- Pressure tube and backbone of a rodless pneumatic cylinder, 838 mm between its caps.
- Heights are from the underside, widths from the centre plane. A piston for a 40 mm bore, 39.6 mm over its skirts and 41.2 mm over its seals' free lips, runs at height 36.5; its web, 6.6 mm over its pads, leaves through the top.
- A sealing band closes that opening from inside. Its wings slope from height 58 at 3.5 mm to 55 at 7.8 mm; beads 0.5 mm proud sit at 58.5 to 60.2.
- A steel strip, 15 x 0.2 mm, lies flush at height 64 on two magnetic strips, 2 x 1.7 mm with tape.
- Caps: 39.7 mm spigots; M6 screws at ±26 mm, heights 7 and 57, reaching 17.5 mm in; far chamber's 8 mm air way at height 9.5.
- Sides take M5 slot nuts (8 x 4 x 12 mm) and T-slot switches (neck 5.1 mm, clamp 5.8 mm).
- 8 bar, 60 °C. 5,000 a year; we can't finish long bores.

Everything here runs the full length, so one 6063-T6 extrusion can hold it all. The bore is calibrated while the slot is still bridged, because we can't finish it; the 7 mm slot is cut afterwards, leaving the pads 0.2 mm a side.

At 8 bar the halves are pushed apart by 0.8 × 40 = 32 N per millimetre. The bore sits high in a 64 x 64 mm section, so 16.5 mm of metal stays below it, with the 8 mm air duct inside. Hollows beside this spine save metal and leave 8 mm round the bore.

The band's seats run out into the bore without a step. Screw channels open to the side through a 2.2 mm slit, so the die needs no thin core for them; they are tapped 21 mm deep. Slot nuts roll in through 5.2 mm mouths, and switches fit a 5.3 mm one. The duct leaves 3 mm under the bore. A countersink of 41.6 mm leads the seals in.

The model, in build123d:

```python
"""Barrel."""

import math
from build123d import *

BORE = 40
LENGTH = 900
WIDTH = 64
AXIS_Z = 36.5  # the bore lies above the middle, so that a thick spine keeps the slot from spreading
CAP_L = 31
BARREL_L = LENGTH - 2 * CAP_L
BORE_R = BORE / 2
BARREL_H = 64
MID_Z = BARREL_H / 2
BARREL_CHAMFER = 2
BORE_MOUTH = 41.6  # leads the seals in
SHOULDER_Y, SHOULDER_Z, SHOULDER_R = 17, 62, 1  # the top falls to both sides
SLOT_W = 7
SEAT_W, SEAT_TOP_Z = 16, 58  # sloping seats for the sealing band's wings; they run out into the bore without a step
BEAD, BEAD_Z, BEAD_H = 0.5, 58.6, 2  # grooves that the band's beads snap into
STRIP_T = 0.2
BED_W, BED_Z = 15.6, BARREL_H - STRIP_T
MAGNET_Y = 6.05
MAGNET_GROOVE_W = 2.5
MAGNET_STRIP_T, TAPE_T = 1.5, 0.2
MAGNET_GROOVE_Z = BED_Z - MAGNET_STRIP_T - TAPE_T
TOP_GROOVE_Y, TOP_GROOVE_W, TOP_GROOVE_DEPTH = 14.5, 2, 1
T_SLOT_Z = (MID_Z - 12, MID_Z + 12)  # mounting slots of size 5; M5 slot nuts, 8 x 4 x 12, roll in through the mouth
T_SLOT = (5.2, 1.8, 11.5, 6.4)  # mouth, lip, inner width, depth
SENSOR_SLOT = (5.3, 1.5, 6.6, 5.2)  # for T-slot proximity switches, 5.1 wide at the neck and 5.8 at the clamp
SCREW_Y, SCREW_Z = 26, (MID_Z - 25, MID_Z + 25)
SCREW_PLACES = [(side * SCREW_Y, z) for z in SCREW_Z for side in (-1, 1)]
SCREW_D, SCREW_CORE, SCREW_THREAD = 6, 5, 21  # M6, in open screw channels
CHANNEL_SLIT, CHANNEL_MOUTH, CHANNEL_LEAD = 2.2, 4.6, 1.6
DUCT_D, DUCT_Z = 8, 9.5  # carries the far chamber's air for 2 m/s
VOID_Y, VOID_Z, VOID_WALL, VOID_R = (8, 21), (4, 22), 8, 1.5  # hollows beside the spine; at 8 bar the slot spreads 0.4
SCREW_BOSS_R = 6
LOW = (Align.CENTER, Align.CENTER, Align.MIN)
HIGH = (Align.CENTER, Align.CENTER, Align.MAX)


def both_sides(half):
    """A whole outline from its right half, which is listed from the bottom up."""
    return [*half, *[(-y, z) for y, z in reversed(half) if y]]


def area(y, z, radius=0):
    """A rectangle from y[0] to y[1] and z[0] to z[1]."""
    with BuildSketch() as sketch:
        with Locations((sum(y) / 2, sum(z) / 2)):
            RectangleRounded(y[1] - y[0], z[1] - z[0], radius) if radius else Rectangle(y[1] - y[0], z[1] - z[0])
    return sketch.sketch


def facing(origin, way):
    """A work plane on a face whose outward normal is way."""
    return Plane(origin=origin, z_dir=way)


def sunk(d):
    """A 90 degree countersink, d across at z = 0."""
    with BuildPart() as cone:
        with Locations((0, 0, -d / 2)):
            Cone(0, d / 2 + 0.5, d / 2 + 0.5, align=LOW)
    return cone.part


def seat_z(y):
    """The height of the band's seat at y."""
    edge = AXIS_Z + math.sqrt(BORE_R**2 - (SEAT_W / 2) ** 2)
    return SEAT_TOP_Z + (edge - SEAT_TOP_Z) * (2 * y - SLOT_W) / (SEAT_W - SLOT_W)


def seat_outline(width, top, grip=0):
    """The right half of the seat that the barrel and the sealing band share, from the bore up to top."""
    y = SLOT_W / 2
    return [(width / 2, AXIS_Z), (width / 2, seat_z(width / 2)), (y, SEAT_TOP_Z), (y, BEAD_Z - grip), (y + BEAD, BEAD_Z + BEAD - grip), *top]


def barrel_section():
    side, y = WIDTH / 2, SLOT_W / 2
    with BuildSketch() as hollow:
        add(area(VOID_Y, VOID_Z))
        with Locations((0, AXIS_Z)):
            Circle(BORE_R + VOID_WALL, mode=Mode.SUBTRACT)
        with Locations((SCREW_Y, SCREW_Z[0])):
            Circle(SCREW_BOSS_R, mode=Mode.SUBTRACT)
        offset(amount=-VOID_R)
        offset(amount=VOID_R)
    with BuildSketch() as grooves:
        add(hollow.sketch)
        for z, (mouth, lip, inner, depth) in [*[(z, T_SLOT) for z in T_SLOT_Z], (MID_Z, SENSOR_SLOT)]:
            add(area((side - depth, side - lip), (z - inner / 2, z + inner / 2), 0.6))
            add(area((side - lip - 1, side + 1), (z - mouth / 2, z + mouth / 2)))
        for z in SCREW_Z:
            with Locations((SCREW_Y, z)):
                Circle(SCREW_CORE / 2)
            flank = [(SCREW_Y, CHANNEL_SLIT / 2), (side - CHANNEL_LEAD, CHANNEL_SLIT / 2), (side, CHANNEL_MOUTH / 2)]
            Polygon(*[(a, z - b) for a, b in flank], *[(a, z + b) for a, b in reversed(flank)], align=None)
        add(area((TOP_GROOVE_Y - TOP_GROOVE_W / 2, TOP_GROOVE_Y + TOP_GROOVE_W / 2), (BARREL_H - TOP_GROOVE_DEPTH, BARREL_H + 1), 0.6))
        add(area((MAGNET_Y - MAGNET_GROOVE_W / 2, MAGNET_Y + MAGNET_GROOVE_W / 2), (MAGNET_GROOVE_Z, BARREL_H)))
    with BuildSketch() as section:
        Polygon(*both_sides([(side, 0), (side, SHOULDER_Z), (SHOULDER_Y, BARREL_H)]), align=None)
        chamfer(section.vertices().group_by(Axis.Y)[0], BARREL_CHAMFER)
        fillet(section.vertices().group_by(Axis.Y)[2], SHOULDER_R)
        with Locations((0, AXIS_Z)):
            Circle(BORE_R, mode=Mode.SUBTRACT)
        with Locations((0, DUCT_Z)):
            Circle(DUCT_D / 2, mode=Mode.SUBTRACT)
        slot = [(y + BEAD, BEAD_Z + BEAD_H - BEAD), (y, BEAD_Z + BEAD_H), (y, BED_Z), (BED_W / 2, BED_Z), (BED_W / 2, BARREL_H + 1)]
        Polygon(*both_sides(seat_outline(SEAT_W + 2, slot)), align=None, mode=Mode.SUBTRACT)
        add(grooves.sketch, mode=Mode.SUBTRACT)
        mirror(grooves.sketch, about=Plane.YZ, mode=Mode.SUBTRACT)
    return section.sketch


with BuildPart() as barrel:
    extrude(Plane.YZ * barrel_section(), amount=BARREL_L / 2, both=True)
    with Locations(*[facing((end * BARREL_L / 2, y, z), (end, 0, 0)) for end in (-1, 1) for y, z in SCREW_PLACES]):
        Cylinder(SCREW_D / 2, SCREW_THREAD, align=HIGH, mode=Mode.SUBTRACT)
    with Locations(*[facing((end * BARREL_L / 2, 0, AXIS_Z), (end, 0, 0)) for end in (-1, 1)]):
        add(sunk(BORE_MOUTH), mode=Mode.SUBTRACT)

result = barrel.part
```
